A kiosk substation travels as two steel modules, each 2500 x 4500 mm, on a rectangular base frame. This member is the frame's short side, at front and rear. Sizes run from its outer face, the middle of its length and the foundation's top.

- It bears on the foundation's edge over its full 2500 mm.
- The long side members are 100 mm high and 50 mm wide, and end in 45° cuts at the corners.
- A 3 mm steel floor lies on it at 100 mm.
- At the rear, a door's lock rod of 20 x 4 mm drops through the floor 47 mm right of the middle, seen from outside, and 22 mm in. It ends at 70 mm.
- One part must serve both ends.
- When the module hangs from its corner posts, allow 3 kN spread over the length.
- It stands outdoors over a vented cable space.
- 240 a year.

The side members already set 100 x 50 mm, so I use a channel of that size with 5 mm walls in S235, sawn to 2500 mm and welded. Its back faces outward, one flange lies on the foundation and the other carries the floor.

Both ends are mitred at 45°, so web and flanges meet those of the side members all round the corner.

The rod gets a 25 mm hole. Its section is 20.4 mm across the corners, which leaves about 2.3 mm all round. Only the upper flange is drilled, because the rod stops 65 mm above the lower one. At the front the floor covers the hole, so one part does for both ends.

The hole lies almost at mid-span, where bending is greatest in a lift: 3000 x 2500 / 8 = 0.94 kN m. With 25 mm of flange gone the channel still has about 19 cm³, so it sees about 50 MPa.

CAD program (FreeCAD, mm):

```python
"""Base end."""

import FreeCAD as App
import Part
from FreeCAD import Vector

MODULE_W = 2500
HALF_W = MODULE_W / 2
BASE_H = 100
BASE_FLANGE = 50
BASE_T = 5
SKIN_T = 2
TUBE = 40
STUD_X = HALF_W - SKIN_T - TUBE / 2
LOCK_X = 65
CAM_PIN = 18
ROD_Y = HALF_W - STUD_X
FOOT_ROD_X = LOCK_X - CAM_PIN
ROD_HOLE = 25


def mitred_bar(length, width, height):
    """A bar along y, its back on x = 0, with both ends mitred at 45 degrees."""
    points = [
        Vector(0, -length / 2, 0),
        Vector(width, -length / 2 + width, 0),
        Vector(width, length / 2 - width, 0),
        Vector(0, length / 2, 0),
    ]
    face = Part.Face(Part.makePolygon(points + points[:1]))
    return face.extrude(Vector(0, 0, height))


# A rolled channel, its back on x = 0
bar = mitred_bar(MODULE_W, BASE_FLANGE, BASE_H)
inside = Part.makeBox(BASE_FLANGE, MODULE_W, BASE_H - 2 * BASE_T, Vector(BASE_T, -HALF_W, BASE_T))
part = bar.cut(inside)

# Rod hole, through the top flange only
rod_hole = Part.makeCylinder(ROD_HOLE / 2, BASE_H, Vector(ROD_Y, -FOOT_ROD_X, BASE_H / 2))
part = part.cut(rod_hole)

result = part
Part.show(result)
```
